This link joins the shoulder and elbow of a tabletop robot arm. It straddles the turret at one end and the forearm at the other.

Datum: shoulder axis along y, x toward the elbow; mm.

- Elbow axis: parallel, at x 60.
- Servo horns at both axes, faces at y −26.5: four M2 on a 14 circle, centre screw head 5.6.
- Pivot bushes at both axes on the +y side, 4.92 across. The link turns on them.
- Three servo leads run along the inside of the +y plate, through a self-adhesive clip, 8 square, at x 26.5. Two holes beside it take a cable tie.
- The side plates of turret and forearm lie within y ±25.5.
- The turntable's screw heads stand 11.1 below the shoulder axis, from x 28 outward. At its lowest the link still rises by 5°.
- Any bridge between the sides must clear these sweeps. About the shoulder: servo body 31.6 (y −19 to 18), servo ears with screw heads and standoffs 37.4 (y −24 to −8.1), turret plate 38.5 (y −25.5 to −24). About the elbow: forearm plates 21.5 on the −y side, 22.5 on the +y side.
- Moment at the shoulder: 0.60 N m.
- 500 a year, indoors.

Two 25 mm wide plates with round ends carry the joints, and the difficulty is the bridge between them. All three are one piece of 1.5 mm 5052, laser-cut, folded and powder coated. At its lowest the link passes about 1 mm over the turntable's screw heads.

On the bush side the bridge runs from x 17 to 41, since the servo ends at y 18. Further across it is notched back to x 30, outside the servo body's sweep. Toward the horn side it narrows to a neck from x 35.5 to 45.5.

A level bridge would strike the forearm's end there: its inner edge would lie only 19.5 from the elbow. Sloped up by 5°, the neck clears turret plate and forearm by about 1 mm each. The tightest place is on the bush side: there the bridge's edge at x 41 clears the forearm by only 0.5 mm.

The horn plate takes all the torque. Through its screw holes, 600 N mm / 123 mm³ gives 5 MPa.

The 5 mm bush holes are drilled and reamed in a jig after folding and coating, so that they line up with the horns and no powder takes up the bushes' 0.08 mm of play.

The model, in CadQuery:

```python
"""Upper arm."""

import math
import cadquery as cq

T = 1.5
BEND_R = 1.5
BEND_OUT = BEND_R + T
RELIEF_W, RELIEF_DEPTH = 1.5, 1.0
M2_CLEAR = 2.4
EAR_PITCH_W = 10
HORN_PCD = 14
HORN_CENTRE_HOLE = 8
LINK_W = 25
OUTER_Y = 28
UPPER_L, UPPER_WEB_Z, UPPER_WEB_SPAN = 60, 14.5, (17, 41)
UPPER_WEB_SLOPE, UPPER_NECK_SPAN, UPPER_NOTCH_X, UPPER_NOTCH_Y = 5, (35.5, 45.5), 30, (19.5, -2, -7)
TIE_X, TIE_HOLE = 25, 3.2
BUSH_HOLE = 5


def polar(radius, angle):
    return radius * math.cos(math.radians(angle)), radius * math.sin(math.radians(angle))


def horn_spots(angle=0):
    return [polar(HORN_PCD / 2, angle + 90 * k) for k in range(4)]


def bend(span, centre, start, angle=90):
    """A bend along x over span; seen along its axis, it runs from the angle start about its centre."""
    middle, end = start + angle / 2, start + angle
    return (
        cq.Workplane("YZ", origin=(span[0], 0, 0))
        .center(*centre)
        .moveTo(*polar(BEND_R, start))
        .lineTo(*polar(BEND_OUT, start))
        .threePointArc(polar(BEND_OUT, middle), polar(BEND_OUT, end))
        .lineTo(*polar(BEND_R, end))
        .threePointArc(polar(BEND_R, middle), polar(BEND_R, start))
        .close()
        .extrude(span[1] - span[0])
    )


def side_plane(y):
    """The plane of a side plate whose outer face is at y; the plate is extruded by T from it."""
    return cq.Workplane("XZ", origin=(0, y if y > 0 else y + T, 0))


def bend_reliefs(y, start, end, height):
    """What a plate loses where its edge is bent over from start to end: all above height, and a round-ended relief at each end."""
    slot_z = height - RELIEF_DEPTH + LINK_W / 2
    return (
        side_plane(y)
        .moveTo((start + end) / 2, height + LINK_W / 2)
        .rect(end - start, LINK_W)
        .extrude(T)
        .pushPoints([(start - RELIEF_W / 2, slot_z), (end + RELIEF_W / 2, slot_z)])
        .slot2D(LINK_W, RELIEF_W, 90)
        .extrude(T)
    )


UPPER_BEND_Y, UPPER_BEND_Z = OUTER_Y - BEND_OUT, UPPER_WEB_Z - BEND_OUT
UPPER_NECK_Z = UPPER_BEND_Z + 2 * UPPER_BEND_Y * math.tan(math.radians(UPPER_WEB_SLOPE))
UPPER_WEB_HALF = UPPER_BEND_Y / math.cos(math.radians(UPPER_WEB_SLOPE))
UPPER_WEB = cq.Plane(
    cq.Location((0, 0, (UPPER_BEND_Z + UPPER_NECK_Z) / 2), (1, 0, 0), -UPPER_WEB_SLOPE) * cq.Location((0, 0, BEND_R))
)


def upper_plate(y):
    """The outline of a side plate, ready for its holes."""
    return side_plane(y).pushPoints([(UPPER_L / 2, 0)]).slot2D(UPPER_L + LINK_W, LINK_W)


def upper_horn_side():
    start, end = UPPER_NECK_SPAN
    ends = (0, UPPER_L)
    neck = (
        side_plane(-OUTER_Y)
        .moveTo((start + end) / 2, UPPER_NECK_Z / 2)
        .rect(end - start, UPPER_NECK_Z)
        .extrude(T)
    )
    neck_corners = cq.selectors.BoxSelector(
        (start - 1, -OUTER_Y - 1, LINK_W / 2 - 0.1), (end + 1, -OUTER_Y + T + 1, LINK_W / 2 + 0.1)
    )
    return (
        upper_plate(-OUTER_Y)
        .pushPoints([(x, 0) for x in ends])
        .circle(HORN_CENTRE_HOLE / 2)
        .pushPoints([(x + dx, dz) for x in ends for dx, dz in horn_spots()])
        .circle(M2_CLEAR / 2)
        .extrude(T)
        .union(neck)
        .edges(neck_corners)
        .fillet(1)
    )


def upper_idler_side():
    return (
        upper_plate(OUTER_Y)
        .pushPoints([(0, 0), (UPPER_L, 0)])
        .circle(BUSH_HOLE / 2)
        .pushPoints([(TIE_X, EAR_PITCH_W / 2), (TIE_X, -EAR_PITCH_W / 2)])
        .circle(TIE_HOLE / 2)
        .extrude(T)
        .cut(bend_reliefs(OUTER_Y, *UPPER_WEB_SPAN, UPPER_BEND_Z))
    )


def upper_web_sketch():
    (start, end), (neck_start, neck_end), (y1, y2, y3), half = UPPER_WEB_SPAN, UPPER_NECK_SPAN, UPPER_NOTCH_Y, UPPER_WEB_HALF
    points = [(neck_end, -half), (end, half), (start, half), (start, y1), (UPPER_NOTCH_X, y1), (UPPER_NOTCH_X, y2), (neck_start, y3),
              (neck_start, -half)]
    notch_corners = cq.selectors.BoxSelector((start - 1, 1 - half, -1), (neck_end + 1, half - 1, 1))
    return cq.Sketch().polygon(points + points[:1]).vertices(notch_corners).fillet(1).reset()


result = (
    cq.Workplane(UPPER_WEB)
    .placeSketch(upper_web_sketch())
    .extrude(T)
    .union(bend(UPPER_WEB_SPAN, (UPPER_BEND_Y, UPPER_BEND_Z), 0, 90 - UPPER_WEB_SLOPE))
    .union(bend(UPPER_NECK_SPAN, (-UPPER_BEND_Y, UPPER_NECK_Z), 90 - UPPER_WEB_SLOPE, 90 + UPPER_WEB_SLOPE))
    .union(upper_horn_side())
    .union(upper_idler_side())
)
```
